At the front end of a servo motor's magnet rotor, this ring gives metal to remove when the rotor is balanced, and closes off the ends of eight glued magnets. It is pressed onto a 21.05 h7 steel seat, 2.5 mm long, up to a 23 mm collar; the magnets behind it span 31.1 to 37.4 mm diameter, and a resin-soaked glass band is wound over them and the ring together, inside a 39 mm stator bore. The rotor weighs about 0.45 kg and turns at 5000 rpm, and the yearly need is 10,000.

Steel across the magnets' ends would short part of their flux, so the ring is aluminium, 6061-T6, turned from bar. Its outside is 37.4 mm, flush with the magnets, which gives the glass band one even cylinder to lie on.

It is 2.5 mm thick and fills the seat. Balance holes stop 0.5 mm short of its back, since a 3 mm hole through it at 15 mm radius would run into the rotor's steel core and the magnets. Milled with a flat floor, 2 mm deep, such a hole removes 38 mg, or 0.57 g mm. Balancing to G2.5 leaves about 1.1 g mm in each plane, so single holes correct finely enough.

The 21 H7 bore is 0.008 to 0.05 mm tight on the seat. Aluminium grows away from steel when hot and the lightest fit can ease, but the band's cured resin also holds the ring. Chamfers of 0.4 mm on the bore let it start straight.

CAD program (build123d, mm):

```python
"""Front balance ring."""

from build123d import *

FRONT_RING_BORE = 21
MAGNET_OD = 37.4
RING_T = 2.5
RING_CHAMFER = 0.4
UP = (Align.CENTER, Align.CENTER, Align.MIN)
bore = FRONT_RING_BORE

with BuildPart() as ring:
    Cylinder(MAGNET_OD / 2, RING_T, align=UP)
    Hole(bore / 2)
    chamfer(ring.edges().filter_by(GeomType.CIRCLE).group_by(SortBy.RADIUS)[0], RING_CHAMFER)

result = ring.part
```
